- Inboard half of a gear case for a classroom robot car; it also grips the motor's front.
- Datum: output shaft axis in the joint plane; x toward the motor, depth into this half.
- Shaft: 5.4 mm journal, 4.5 N at 200 rpm; 7.5 mm thrust collar at depth 8.0.
- Gear pin: 2 mm, at x = 11.25, ending at depth 8.4. Its gear's thrust face is at depth 6.85.
- Largest gear: 8 mm radius about the shaft, to depth 7.0.
- Motor: can 20.1 mm with flats 15.1 apart, front face at x = 25.8; boss 6.1 × 1.6 mm.
- Mounting: M3 screws at x = 20.6, y = ±8.75; bracket at depth 9.3; chassis plate at y = 11.5 on one side of the car, at y = −11.5 on the other.
- Other half: pegs 1.8 × 3 mm at (−8.3, ±8.5); 2 mm tapping screws at (23, ±5.4), reaching depth 5.5.
- Motor strap: window 5 mm wide, from x = 31.5 to 35.5.
- Greased, indoors. 60,000 a year.

A shell with this many seats is a moulding. ABS takes tapping screws and press fits, and the mould parts at the joint plane. Walls are 1.2 mm, or 1.04 mm on the neck's flats, with 1° of draft, so the case is 23 mm high at the joint and slightly less at its face.

The shaft runs in a 5.55 mm bore. A 0.2 mm ring outside restores the length lost to the lead-in, leaving 1.2 mm: 4.5 / (5.4 × 1.2) = 0.7 MPa. The pin presses into a 1.98 mm blind hole. A boss rises to depth 6.9, which gives it a seat 1.5 mm deep and the gear its thrust face.

A flat-sided neck holds 11 mm of the motor can. The strap's hook has a window beneath it, so it needs no slide. Round pegs enter hexagonal holes 1.75 mm across, where only six lines are squeezed. The screw pilots taper from 1.6 to 1.46 mm.

CAD program (FreeCAD, mm):

```python
"""Case base."""

import math
import FreeCAD as App
import Part
from FreeCAD import Vector

DRAFT, PIN_DRAFT = 1, 0.6
M3_CLEAR = 3.2
BOX_NOSE, BOX_REAR, BOX_H, BOX_T, BOX_CORNER, BOX_WALL = -11.2, 25.8, 23, 18.6, 4.5, 1.2
BOX_INSIDE = BOX_T / 2 - BOX_WALL
TAB_L, TAB_W, TAB_T, TAB_HOLE = 5, 5, 2.8, 2.6
MOUNT_X, MOUNT_PITCH, MOUNT_BOSS_D = 20.6, 17.5, 5.4
NECK_END, NECK_D, NECK_T = 36.8, 22.6, 17.2
LUG_X, LUG_L, LUG_W, LUG_H, HOOK_L, HOOK_T = 31.2, 2, 4.6, 2, 1.1, 0.9
CASE_SCREW_AT = (23, 5.4)
CASE_SCREW_D = 2
CASE_SCREW_HEAD = 3.8
CORING_AT, CORING_D = (24, 9.3), 1.2
PEG_AT, PEG_D, PEG_L, PEG_PRESS, PEG_BOSS_D = (-8.3, 8.5), 1.8, 3, 0.05, 3.7
PIN_FOOT = -8.4
PIN_BOSS_D = 4.2
GEAR_PLAY = 0.15
PIN_SEAT = 1.98
MODULE = 0.5
CROWN_PINION = (15, 0.15, -6.85, -3.8)
THIRD_PINION = (9, 0.35, 5.05, 8)
OUTPUT_WHEEL = (36, -0.35, 5.55, 7.8)
PIN_X = MODULE * (OUTPUT_WHEEL[0] + THIRD_PINION[0]) / 2
END_PLAY = 0.1
COLLAR_D = 7.5
SOCKET_D = 5.3
GRIP_PRESS = 0.1
SHAFT_D = SOCKET_D + GRIP_PRESS
MOTOR_D = 20.1
MOTOR_T = 15.1
MOTOR_BOSS_D = 6.1
MOTOR_PLAY = 0.02


def both_sides(point):
    x, y = point
    return [Vector(x, side * y, 0) for side in (1, -1)]


def at_both_sides(shape, point):
    return [shape.translated(place) for place in both_sides(point)]


def cored(diameter, narrow, wide):
    """A cored hole along z: it has that diameter at the height narrow, and opens toward the height wide."""
    depth = abs(wide - narrow)
    return Part.makeCone(diameter / 2, diameter / 2 + depth * math.tan(math.radians(PIN_DRAFT)), depth,
                         Vector(0, 0, narrow), Vector(0, 0, wide - narrow))


def plate_outline(start, end, width, corner, z):
    """A rectangle from start to end along x, with its two corners at the start rounded."""
    y = width / 2
    bend = corner * (1 - math.sqrt(0.5))
    a, b = Vector(end, -y, z), Vector(end, y, z)
    c, d = Vector(start + corner, y, z), Vector(start, y - corner, z)
    e, f = Vector(start, corner - y, z), Vector(start + corner, -y, z)
    return Part.Wire([
        Part.LineSegment(a, b).toShape(),
        Part.LineSegment(b, c).toShape(),
        Part.Arc(c, Vector(start + bend, y - bend, z), d).toShape(),
        Part.LineSegment(d, e).toShape(),
        Part.Arc(e, Vector(start + bend, bend - y, z), f).toShape(),
        Part.LineSegment(f, a).toShape(),
    ])


def drafted_plate(start, end, width, corner, height):
    """The plate on z = 0, with draft on all its sides."""
    lean = height * math.tan(math.radians(DRAFT))
    return Part.makeLoft([
        plate_outline(start, end, width, corner, 0),
        plate_outline(start + lean, end - lean, width - 2 * lean, corner - lean, height),
    ], True, True)


def case_block(inset, height):
    return drafted_plate(BOX_NOSE + inset, BOX_REAR - inset, BOX_H - 2 * inset, BOX_CORNER - inset, height)


def side_prism(points, width):
    """The polygon of (x, z) points, extruded along y to that width about the middle."""
    corners = [Vector(x, -width / 2, z) for x, z in points]
    return Part.Face(Part.makePolygon(corners + corners[:1])).extrude(Vector(0, width, 0))


def neck_prism(diameter, across, start, end):
    """Half of a flat-sided barrel along x; both ends lean toward each other, for draft."""
    lean = across / 2 * math.tan(math.radians(DRAFT))
    barrel = Part.makeCylinder(diameter / 2, end - start + 2, Vector(start - 1, 0, 0), Vector(1, 0, 0))
    return barrel.common(side_prism(
        [(start - lean, 0), (end, 0), (end - lean, across / 2), (start, across / 2)], 2 * diameter))


def case_half():
    """What both halves share: shell, neck, nose tab, strap hook and bosses."""
    mounting_hole = cored(M3_CLEAR, BOX_T / 2, 0)
    coring = cored(CORING_D, BOX_INSIDE - 0.5, 0)
    neck = neck_prism(NECK_D, NECK_T, BOX_REAR - BOX_WALL / 2, NECK_END)
    motor_room = neck_prism(MOTOR_D + MOTOR_PLAY, MOTOR_T + MOTOR_PLAY, BOX_REAR, NECK_END + 1)

    room = case_block(BOX_WALL, BOX_INSIDE)
    room = room.makeFillet(0.4, [e for e in room.Edges if e.CenterOfMass.z > BOX_INSIDE - 0.01])
    # each boss has its seam on the side that is buried in the wall
    for place, diameter, seam in (((MOUNT_X, MOUNT_PITCH / 2), MOUNT_BOSS_D, 0),
                                  (CASE_SCREW_AT, CASE_SCREW_HEAD + 0.8, 0),
                                  (PEG_AT, PEG_BOSS_D, 180)):
        boss = Part.makeCone(diameter / 2, diameter / 2 + BOX_INSIDE * math.tan(math.radians(DRAFT)), BOX_INSIDE)
        boss.rotate(Vector(0, 0, 0), Vector(0, 0, 1), seam)
        room = room.cut(at_both_sides(boss, place))
    room = max(room.Solids, key=lambda s: s.Volume)

    half = case_block(0, BOX_T / 2)
    half = half.makeFillet(0.5, [e for e in half.Edges
                                 if e.CenterOfMass.z > BOX_T / 2 - 0.01 and e.CenterOfMass.x < BOX_REAR - 1])
    half = half.fuse(neck)
    tab = drafted_plate(BOX_NOSE - TAB_L, BOX_NOSE + BOX_WALL / 2, TAB_W, 0.8, TAB_T / 2)
    half = half.fuse(tab).removeSplitter()
    half = half.cut(room).cut(motor_room)

    # the strap's hook, moulded through a window under it
    half = half.cut(Part.makeBox(HOOK_L, LUG_W, NECK_T, Vector(LUG_X - HOOK_L, -LUG_W / 2, 0)))
    hook = side_prism([(0, 0), (LUG_L + 0.6, 0), (LUG_L - 0.6, LUG_H), (-HOOK_L, LUG_H),
                       (-HOOK_L, LUG_H - HOOK_T), (0, LUG_H - HOOK_T)], LUG_W)
    half = half.fuse(hook.translated(Vector(LUG_X, 0, NECK_T / 2))).removeSplitter()

    # seat of the motor's boss, shaft bearing, mounting holes and the tab's hole
    half = half.cut(Part.makeCylinder((MOTOR_BOSS_D + MOTOR_PLAY) / 2, 4 * BOX_WALL,
                                      Vector(BOX_REAR + 2 * BOX_WALL, 0, 0), Vector(-1, 0, 0)))
    half = half.fuse(Part.makeCone(COLLAR_D / 2, COLLAR_D / 2 - 0.2, 0.2, Vector(0, 0, BOX_T / 2)))
    bore = (SHAFT_D + GEAR_PLAY) / 2
    half = half.cut(Part.makeCylinder(bore, BOX_T, Vector(0, 0, -1)))
    half = half.cut(Part.makeCone(bore + 0.2, bore, 0.2, Vector(0, 0, BOX_INSIDE)))
    half = half.cut(at_both_sides(mounting_hole, (MOUNT_X, MOUNT_PITCH / 2)))
    half = half.cut(at_both_sides(coring, CORING_AT))
    half = half.cut(Part.makeCylinder(TAB_HOLE / 2, BOX_T, Vector(BOX_NOSE - TAB_L / 2, 0, -1)))
    return half.removeSplitter()


def lead_in(diameter, z, size=0.25):
    """The chamfer at the mouth of a bore that runs up from z."""
    return Part.makeCone(diameter / 2 + size, diameter / 2, size, Vector(0, 0, z))


half, pilot = case_half(), cored(0.73 * CASE_SCREW_D, BOX_INSIDE - 1, 0)
peg_core, peg_mouth = cored(CORING_D, BOX_INSIDE - 0.5, PEG_L), lead_in(PEG_D - 0.1, 0, 0.3)

base = half.fuse(Part.makeCone(PIN_BOSS_D / 2, PIN_BOSS_D / 2 + 0.1, BOX_INSIDE + CROWN_PINION[2],
                               Vector(PIN_X, 0, END_PLAY / 2 - CROWN_PINION[2])))
base = base.cut(Part.makeCylinder(PIN_SEAT / 2, -PIN_FOOT, Vector(PIN_X, 0, 0)))
base = base.cut(at_both_sides(pilot, CASE_SCREW_AT))

peg_corner = (PEG_D - PEG_PRESS) / 2 / math.cos(math.radians(30))
hexagon = [Vector(peg_corner * math.cos(math.radians(60 * i)), peg_corner * math.sin(math.radians(60 * i)), 0)
           for i in range(6)]
peg_hole = Part.Face(Part.makePolygon(hexagon + hexagon[:1])).extrude(Vector(0, 0, PEG_L + 0.3))
for tool in (peg_hole, peg_core, peg_mouth):
    base = base.cut(at_both_sides(tool, PEG_AT))

result = base.removeSplitter()
Part.show(result)
```
